We need one piece that holds a small motor and a rotor shaft parallel, 11.7 mm apart, so that their gears mesh. Datum: rotor axis and body seam, x pointing outward, in mm.

- Motor: can 7 x 20 at x -11.7, shaft down, from -5.7 up to 14.3. It runs warm. Two 0.8 leads rise along its inboard side.
- Shaft: two flanged bushes, 4 across and 1.5 long under a 5 x 0.5 flange. The flanges face outward, their outer faces at 16.2 and -6.4. Lift pushes up on the lower one with 0.45 N.
- Shells: they clamp you between heights 0 and 0.8 at (-21, ±5.6) and (13.6, 0), each with a 1.4 screw. The two inboard posts have seats 3.1 across and 0.8 deep.
- Gears turn below -6.6. The hood leaves 10.4 across the motor.

The teeth push the shafts sideways with under 1 N. We build 300,000 a year.

Gear distance matters most, so both bores are in one moulding. PP-GF30 does not swell with damp and holds its size beside the warm can.

A deck 0.8 mm thick fills the gap between the shells. Two ears with 3 mm spigots locate it in the posts, and a nose reaches the third clamp. From the deck rise a 5.6 mm tube for the bushes and a sleeve for the motor, joined by a 0.8 mm web. Gussets 3 mm high tie the sleeve to the ears.

The sleeve is split on its inboard side, so it springs onto the can and leaves a way for the leads. Its bore is 6.9 mm over the lowest 6.5 mm of the can; above that it opens to 7.1 mm and does not grip. The split leans 5° below the deck, where the mould halves shut on it. Bush seats are 3.96 ±0.035 mm, so they grip a 4 mm bush over the whole band.

Roots on the deck have 0.4 mm radii, since the filled grade cracks at notches.

The part in FreeCAD (millimetres):

```python
"""Motor carrier."""

import math
import FreeCAD as App
import Part
from FreeCAD import Vector

DRAFT, SHUT_OFF = 0.6, 5  # on the pieces; where the halves of a mould shut on each other
PLAY = 0.1
LEAD = 0.3  # lead-in chamfers
SHELL_SCREW = (1.4, 6, 1.15, 1.6)
SPIGOT_D = 3
SPIGOT_H = 0.8
NECK_BOSS = (-21, 5.6)  # from the rotor's axis
MODULE = 0.3
PINION_TEETH = 11
GEAR_TEETH = 67
MOTOR_X = -MODULE * (PINION_TEETH + GEAR_TEETH) / 2
MOTOR_D = 7
MOTOR_L = 20
MOTOR_Z = -5.7
MOTOR_PRESS = 0.1
BUSH_PRESS = 0.04
BUSH_D = 4
BUSH_L = 2
TUBE_D, TUBE_LOW, TUBE_TOP = 5.6, -5.9, 15.7
CARRIER_WALL, DECK_T, DECK_D, NOSE_W, EAR_D, STRUT_W = 0.8, 0.8, 10.2, 3.2, 4.2, 3
STRUT_LEAN, GUSSET_H = 0.4, 3
ROOT_R, WEB_R = CARRIER_WALL / 2, 0.6  # inside corners on the deck, and up the webs
MOTOR_GRIP, SLEEVE_D, SLEEVE_BACK, SPLIT_BACK, SPLIT_W = DECK_T - MOTOR_Z, 9, 2, 2.5, 4.6
COLLAR_TOP = 12.5
PINION_OPENING_R = 2.8
MID_PEG_X = 13.6
WIRE_D = 0.8
NOTCH_W = 2 * WIRE_D  # grips a pair of leads
SLOPE, SHUT_SLOPE = (math.tan(math.radians(angle)) for angle in (DRAFT, SHUT_OFF))


def both(x, y):
    return [(x, -y), (x, y)]


def turned(*points):
    """A solid of revolution about Z, from the (radius, z) points of its profile."""
    outline = [Vector(-r, 0, z) for r, z in points]  # the seam lies at the back, where the sleeve is open
    return Part.Face(Part.makePolygon(outline + outline[:1])).revolve(Vector(0, 0, 0), Vector(0, 0, 1), 360)


def peg(d, tip, root, lead=0, slope=SLOPE):
    """A round boss, d across at its tip, that widens toward its root."""
    way, wide = math.copysign(1, root - tip), d / 2 + abs(root - tip) * slope
    end = [(d / 2 - lead, tip), (d / 2, tip + way * lead)] if lead else [(d / 2, tip)]
    return turned((0, tip), *end, (wide, root), (0, root))


def bore(d, mouth, floor, lead=LEAD):
    """The room of a straight hole with a lead-in at its mouth."""
    way = math.copysign(1, floor - mouth)
    return turned((0, mouth), (d / 2 + lead, mouth), (d / 2, mouth + way * lead), (d / 2, floor), (0, floor))


def pad(length, width, tip, root):
    """An oblong boss, of these sizes at its tip, that widens toward its root."""
    wider = abs(root - tip) * SLOPE
    ends = sorted([(tip, length / 2, width / 2), (root, length / 2 + wider, width / 2 + wider)])
    (low, x1, y1), (high, x2, y2) = ends
    part = Part.makeWedge(-x1, low, -y1, -y2, -x2, x1, high, y1, y2, x2)
    part.rotate(Vector(0, 0, 0), Vector(1, 0, 0), 90)
    return part


def slot(start, end, width):
    """A piece of the deck with round ends about start and end."""
    along = (end - start).normalize() * (width / 2)
    side = Vector(-along.y, along.x, 0)
    outline = [
        Part.LineSegment(start - side, end - side),
        Part.Arc(end - side, end + along, end + side),
        Part.LineSegment(end + side, start + side),
        Part.Arc(start + side, start - along, start - side),
    ]
    return Part.Face(Part.Wire([piece.toShape() for piece in outline])).extrude(Vector(0, 0, DECK_T))


def sleeve_split():
    """What is left off the back of the motor's sleeve above and below the deck. Below, the split leans, so that the mould shuts on its plane"""
    low, top, rear = MOTOR_Z - CARRIER_WALL, MOTOR_Z + MOTOR_L, MOTOR_X - SLEEVE_D
    rooms = []
    for points in (
        [(rear, DECK_T), (MOTOR_X - SLEEVE_BACK - (top - DECK_T) * SLOPE, DECK_T), (MOTOR_X - SLEEVE_BACK, top), (rear, top)],
        [(rear, low), (MOTOR_X - SPLIT_BACK - low * SHUT_SLOPE, low), (MOTOR_X - SPLIT_BACK, 0), (rear, 0)],
    ):
        outline = [Vector(x, -SLEEVE_D, z) for x, z in points]
        rooms.append(Part.Face(Part.makePolygon(outline + outline[:1])).extrude(Vector(0, 2 * SLEEVE_D, 0)))
    return rooms


def carrier_gusset(x, y):
    """From the sleeve to the ear at x, y, with a rounded root"""
    strut = Vector(MOTOR_X - x, -STRUT_LEAN * y, 0)
    end = strut.Length - SLEEVE_BACK + 0.5
    wall, foot = CARRIER_WALL / 2, CARRIER_WALL / 2 + ROOT_R
    mid_y, mid_z = foot - ROOT_R * math.sqrt(0.5), ROOT_R - ROOT_R * math.sqrt(0.5)
    base = Part.makePolygon([
        Vector(0, -foot, 0),
        Vector(0, -STRUT_W / 2, 0),
        Vector(0, -STRUT_W / 2, -DECK_T),
        Vector(0, STRUT_W / 2, -DECK_T),
        Vector(0, STRUT_W / 2, 0),
        Vector(0, foot, 0),
    ])
    right = Part.Arc(Vector(0, foot, 0), Vector(0, mid_y, mid_z), Vector(0, wall, ROOT_R)).toShape()
    web = Part.makePolygon([
        Vector(0, wall, ROOT_R),
        Vector(0, wall, GUSSET_H),
        Vector(0, -wall, GUSSET_H),
        Vector(0, -wall, ROOT_R),
    ])
    left = Part.Arc(Vector(0, -wall, ROOT_R), Vector(0, -mid_y, mid_z), Vector(0, -foot, 0)).toShape()
    section = Part.Face(Part.Wire(base.Edges + [right] + web.Edges + [left]))
    ramp = Part.Face(Part.makePolygon([
        Vector(EAR_D / 2, -STRUT_W, 0),
        Vector(end, -STRUT_W, 0),
        Vector(end, -STRUT_W, GUSSET_H),
        Vector(EAR_D / 2, -STRUT_W, 0),
    ]))
    gusset = section.extrude(Vector(end, 0, 0)).common(ramp.extrude(Vector(0, 2 * STRUT_W, 0)))
    gusset.rotate(Vector(0, 0, 0), Vector(0, 0, 1), math.degrees(math.atan2(strut.y, strut.x)))
    return gusset.translated(Vector(x, y, DECK_T))


def carrier_bores():
    """The carrier's bores from above and from below: a grip for the motor's can, and a seat for each bush"""
    top, grip, seat_d = MOTOR_Z + MOTOR_L, MOTOR_Z + MOTOR_GRIP, BUSH_D - BUSH_PRESS
    can = bore(MOTOR_D - MOTOR_PRESS, grip, MOTOR_Z, PLAY)
    floor_edges = [e for e in can.Edges if e.BoundBox.ZMax < MOTOR_Z + PLAY]
    can = can.makeFillet(ROOT_R - PLAY, floor_edges)  # inside the can's own rounded edge
    can = can.fuse(peg(MOTOR_D - MOTOR_PRESS + 2 * PLAY, grip, top))
    seat = bore(seat_d, TUBE_TOP, TUBE_TOP - BUSH_L, 0.2)
    seat = seat.fuse(peg(seat_d - 2 * (TUBE_TOP - BUSH_L) * SLOPE, 0, TUBE_TOP - BUSH_L))
    above = Part.makeCompound([can.translated(Vector(MOTOR_X, 0, 0)), seat])

    opening = peg(2 * (PINION_OPENING_R - 0.6), MOTOR_Z - CARRIER_WALL, MOTOR_Z, 0, 0)
    seat = bore(seat_d, TUBE_LOW, TUBE_LOW + BUSH_L, 0.2)
    seat = seat.fuse(peg(seat_d + 2 * (TUBE_LOW + BUSH_L) * SLOPE, 0, TUBE_LOW + BUSH_L))
    below = Part.makeCompound([opening.translated(Vector(MOTOR_X, 0, 0)), seat])
    return above, below


socket_low, socket_top = MOTOR_Z - CARRIER_WALL, MOTOR_Z + MOTOR_L

# deck, nose and ears
deck = slot(Vector(MOTOR_X, 0, 0), Vector(0, 0, 0), DECK_D)
pieces = [slot(Vector(0, 0, 0), Vector(MID_PEG_X, 0, 0), NOSE_W)]
for x, y in both(*NECK_BOSS):
    pieces.append(slot(Vector(MOTOR_X, (1 - STRUT_LEAN) * y, 0), Vector(x, y, 0), STRUT_W))
    pieces.append(Part.makeCylinder(EAR_D / 2, DECK_T, Vector(x, y, 0)))
carrier = deck.fuse(pieces).removeSplitter()

pieces = [peg(TUBE_D, tip, root) for tip, root in ((TUBE_LOW, 0), (TUBE_TOP, DECK_T))]
# the motor's sleeve
pieces.append(peg(MOTOR_D + 2 * CARRIER_WALL, socket_low, 0).translated(Vector(MOTOR_X, 0, 0)))
pieces.append(peg(SLEEVE_D, socket_top, DECK_T).translated(Vector(MOTOR_X, 0, 0)))
# web between the two bores
for tip, root in ((TUBE_LOW + 1, 0), (COLLAR_TOP, DECK_T)):
    pieces.append(pad(-MOTOR_X - 2, CARRIER_WALL, tip, root).translated(Vector(MOTOR_X / 2, 0, 0)))
pieces.append(pad(MID_PEG_X - 5, CARRIER_WALL, -1.6, 0).translated(Vector(MID_PEG_X / 2 - 0.5, 0, 0)))
carrier = carrier.fuse(pieces).removeSplitter()

beside_web = [
    e for e in carrier.Edges
    if e.BoundBox.ZLength > 0.9 * e.Length
    and CARRIER_WALL / 4 < abs(e.CenterOfMass.y) < CARRIER_WALL
    and MOTOR_X < e.CenterOfMass.x < TUBE_D
]
carrier = carrier.makeFillet(WEB_R, beside_web)
for z in (0, DECK_T):  # the roots of all that stands on the deck
    face = [f for f in carrier.Faces if f.BoundBox.ZLength < PLAY and abs(f.CenterOfMass.z - z) < PLAY][0]
    outer = face.OuterWire
    roots = [e for wire in face.Wires if not wire.isSame(outer) for e in wire.Edges]
    carrier = carrier.makeFillet(ROOT_R, roots)

# it springs onto the can, and leaves it bare to the air and to the leads
for room in sleeve_split():
    carrier = carrier.cut(room)
# the floor is open toward the split
carrier = carrier.cut(Part.makeBox(MOTOR_D, SPLIT_W, CARRIER_WALL, Vector(MOTOR_X - MOTOR_D, -SPLIT_W / 2, socket_low)))
# the leads are pressed into this notch, which also clocks the can
carrier = carrier.cut(Part.makeBox(MOTOR_D, NOTCH_W, DECK_T, Vector(MOTOR_X - MOTOR_D, -NOTCH_W / 2, 0)))
carrier = carrier.removeSplitter()

for x, y in both(*NECK_BOSS):
    carrier = carrier.fuse(carrier_gusset(x, y))
for x, y in both(*NECK_BOSS):
    carrier = carrier.fuse(peg(SPIGOT_D, PLAY - SPIGOT_H, 0, 0.2, 0).translated(Vector(x, y, 0)))
carrier = carrier.removeSplitter()
for x, y in both(*NECK_BOSS) + [(MID_PEG_X, 0)]:
    carrier = carrier.cut(Part.makeCylinder(SHELL_SCREW[3] / 2, TUBE_TOP - socket_low, Vector(x, y, socket_low)))
for hollow in carrier_bores():
    carrier = carrier.cut(hollow)

result = carrier.removeSplitter()
Part.show(result)
```
